At the tip of a robot's wrist a hollow shaft turns in a crossed roller bearing. This ring closes the housing in front of it. Datum: the shaft's axis and the housing's front face.

1. Housing: 96 mm across, six M3 threads on an 86 mm circle, the first at 30°.
2. It clamps the bearing's outer ring, 76 mm outside and 8 mm wide, between two packs of shims 72 × 76 mm, 0.5 mm each, in a seat 9 mm deep. Moving leaves from one pack to the other sets a gear mesh, so the ring will come off and on.
3. It carries a shaft seal, 64 × 72 × 4 mm, with a rubber-cased rim.
4. The tool flange, 74 mm across and in one piece with the shaft, starts 7 mm in front of the housing and turns. The screws must be reachable past it.
5. A mark on the rim at 180° shows the zero position.
6. Load: 43 N m of tilt and 60 N along the axis.
7. Weight counts at the wrist. 120 a year.

Only 7 mm lie between housing and turning flange, so the ring is 6 mm thick and leaves 1 mm. That is enough depth for the 4 mm seal, set 0.5 mm under the front face.

One 72 mm bore does two jobs. It is the seal's seat, and its inner edge laps the 76 mm bearing ring by 2 mm all round to press on the shims. There is no step to machine. But bearing and shims, 8 + 2 × 0.5 = 9 mm, only fill the seat level with the housing, and a flat ring then clamps nothing. So the front pack is made up to stand 0.02 to 0.04 mm proud of the housing. The fitter measures seat and bearing and picks leaves in steps of 0.02 mm; at 9 and 8 mm the two packs come to 1.02 to 1.04 mm together. The ring then meets the shims first, and the screws draw its rim down to the housing. A leaf that changes packs leaves the sum as it is, so the clamping outlasts each new setting of the mesh.

The 72 mm bore doesn't pass the 74 mm flange. Ring and seal go onto the shaft from behind, before the bearing, and leave the housing with it. The front shims are caught between ring and bearing: closed ones could be changed only with the bearing pressed off. So every leaf, front and rear, is slit once and deburred. It slips in from the side and can go into either pack; the slits are spread round the ring.

The outside is 96 mm, flush with the housing. Six 3.4 mm holes sit on the 86 mm circle. Their screw heads begin 40 mm from the axis and the flange ends at 37, so a key passes. The bearing pushes on a 74 mm circle, inside the screws. Tilt and axial load put about 4 × 43/(6 × 0.074) + 60/6 = 397 N there beside the worst screw, and the ring levers on its rim, so the screw takes 397 × (48 − 37)/(48 − 43) = 873 N. An M3 of class 8.8, tightened to about 2 kN, holds that.

Aluminium 6061-T6 saves weight and is strong enough. The ring is turned from bar and drilled. The zero mark is a shallow 2.5 mm drilling in the rim, and the outer front edge has a 1 mm chamfer.

The model, in FreeCAD:

```python
"""Bearing retainer. It clamps the bearing's outer ring between two packs of shims; moving leaves from one to the other sets the gear mesh.
The ring is flat: the packs are made up so that the front one stands 0.02 to 0.04 proud of the housing, and their leaves are slit once."""

import math

import FreeCAD as App
import Part
from FreeCAD import Vector

DRILL_POINT = 0.3  # of a 118 degree drill, in diameters
ZERO_MARK = (2.5, 1.5)
WRIST_R = 48
RETAINER_PCD = 86
RETAINER_T = 6
CLEAR = {3: 3.4, 4: 4.5, 5: 5.5, 6: 6.6, 8: 9, 10: 11, 12: 13.5, 16: 17.5}
X, Z = Vector(1, 0, 0), Vector(0, 0, 1)
BORE_R = 36
OVER = 1  # by which cutters stand out of the part


def bolt_circle(count, diameter, start=0.5):
    angles = [2 * math.pi * (k + start) / count for k in range(count)]
    return [Vector(diameter / 2 * math.cos(a), diameter / 2 * math.sin(a), 0) for a in angles]


def top_edge(shape, radius):
    return [
        e for e in shape.Edges
        if isinstance(e.Curve, Part.Circle)
        and abs(e.Curve.Radius - radius) < 0.01
        and abs(e.CenterOfMass.z - RETAINER_T) < 0.01
    ]


def blind(at, way, d, depth):
    """A hole that ends in the drill's point; way points out of the part."""
    shank = Part.makeCylinder(d / 2, depth + OVER, at + way * OVER, way * -1)
    point = Part.makeCone(d / 2, 0, DRILL_POINT * d, at - way * depth, way * -1)
    return shank.fuse(point)


RETAINER_HOLES = bolt_circle(6, RETAINER_PCD)

retainer = Part.makeCylinder(WRIST_R, RETAINER_T)
retainer = retainer.cut(Part.makeCylinder(BORE_R, RETAINER_T + 2 * OVER, Z * -OVER))
retainer = retainer.makeChamfer(1, top_edge(retainer, WRIST_R))
retainer = retainer.makeChamfer(0.5, top_edge(retainer, BORE_R))

for place in RETAINER_HOLES:
    retainer = retainer.cut(Part.makeCylinder(CLEAR[3] / 2, RETAINER_T + 2 * OVER, place - Z * OVER))

retainer = retainer.cut(blind(Vector(-WRIST_R, 0, RETAINER_T / 2 - 0.5), X * -1, *ZERO_MARK))

result = retainer
Part.show(result)
```
